- Fixes one landing leg under a quadcopter's lower plate.
- Datum: the plate's underside, midway between the leg's two struts.
- Struts: tubes of 18 mm, wall 0.6 mm. Their axes meet the datum plane 85 mm fore and aft, and splay outward at 9°. Their ends stop 5 mm short of it. A 3.4 mm fore-and-aft hole crosses each, 19 mm from its end.
- Plate: 4.5 mm holes 10.5 mm inboard and outboard, 66 mm fore and aft. Screws come from above and reach 7 mm below the plate.
- Landing load: 324 N upward, 79 mm outboard of the datum, so 25.5 N m.
- A battery's side stands 10.3 mm inboard, from 18.5 mm below the plate downward.
- The struts must come off for repair.
- Outdoor use; 40 a year.

One milled 6061 piece holds both struts at the right angle. I lay it out along the struts, so both sockets are bored straight, and cut its top face, with the screw threads, at 9° to meet the plate.

Each socket is 18.06 mm wide and 31 mm deep, in a 23 mm boss. That leaves a wall of about 2.5 mm and clears the battery. The depth spreads the strut's bending moment, and a cross bolt keeps the strut in yet lets it be changed.

Beside each boss, a pad 29 mm wide takes two M4 screws. The moment loads a screw with 25.5/(2 × 0.021) = 607 N. At 2.5 N m of tightening, its preload is about 3,100 N, so the joint stays shut. The sloping top leaves about 6 mm of thread at the thin side of the pad.

Between the pads, only a web 4 mm wide remains. It keeps the two ends in line.

The model, in CadQuery:

```python
"""Leg bracket. Lies with z along the struts; its top is cut to the legs' splay."""

import cadquery as cq

SIDES = (1, -1)  # the bracket's two ends, fore and aft along y
M3_CLEAR = 3.4
SPLAY = 9
STRUT_D = 18
STRUT_Y = 85
BRACKET_BOSS_D, BRACKET_H, BRACKET_FLOOR, BRACKET_PAD_T, BRACKET_PLAY = 23, 36, 5, 7.5, 0.06
BRACKET_PAD_W, BRACKET_WEB, BRACKET_SCREW, BRACKET_BOLT_Z = 29, 4, (10.5, 66), -24

BRACKET_TOP = cq.Workplane("XY").transformed(rotate=(0, SPLAY, 0))


def bracket_plate():
    pad_y = BRACKET_SCREW[1]
    pads = (
        cq.Workplane("XY")
        .pushPoints([(0, s * pad_y) for s in SIDES])
        .slot2D(BRACKET_PAD_W, 10)
        .extrude(BRACKET_PAD_T, both=True)
    )
    plate = (
        cq.Workplane("XY")
        .rect(BRACKET_WEB, 2 * pad_y)
        .extrude(BRACKET_PAD_T, both=True)
        .union(pads)
        .edges("|Z")
        .filter(lambda e: abs(abs(e.Center().x) - BRACKET_WEB / 2) < 0.01)
        .fillet(6.5)
    )
    for s in SIDES:
        neck = (
            cq.Workplane("XY")
            .polyline([
                (-BRACKET_PAD_W / 2, s * pad_y),
                (BRACKET_PAD_W / 2, s * pad_y),
                (BRACKET_BOSS_D / 2, s * STRUT_Y),
                (-BRACKET_BOSS_D / 2, s * STRUT_Y),
            ])
            .close()
            .extrude(BRACKET_PAD_T, both=True)
        )
        plate = plate.union(neck)
    return plate


strut_points = [(0, s * STRUT_Y) for s in SIDES]

bosses = (
    cq.Workplane("XY", origin=(0, 0, -BRACKET_H))
    .pushPoints(strut_points)
    .circle(BRACKET_BOSS_D / 2)
    .extrude(BRACKET_H + BRACKET_PAD_T)
)
above_top = BRACKET_TOP.rect(100, 300).extrude(50)
bolt_holes = (
    cq.Workplane("XZ", origin=(0, 0, BRACKET_BOLT_Z))
    .circle(M3_CLEAR / 2)
    .extrude(STRUT_Y + BRACKET_BOSS_D, both=True)
)
screw_holes = (
    BRACKET_TOP.rarray(2 * BRACKET_SCREW[0], 2 * BRACKET_SCREW[1], 2, 2)
    .circle(4 / 2)  # M4
    .extrude(BRACKET_H, both=True)
)

bracket = (
    bracket_plate()
    .union(bosses)
    .cut(above_top)
    .faces("<Z")
    .workplane(origin=(0, 0, -BRACKET_H))
    .pushPoints(strut_points)
    .cskHole(STRUT_D + BRACKET_PLAY, STRUT_D + 1, 90, depth=BRACKET_H - BRACKET_FLOOR)
    .cut(bolt_holes)
    .cut(screw_holes)
)

result = bracket
```
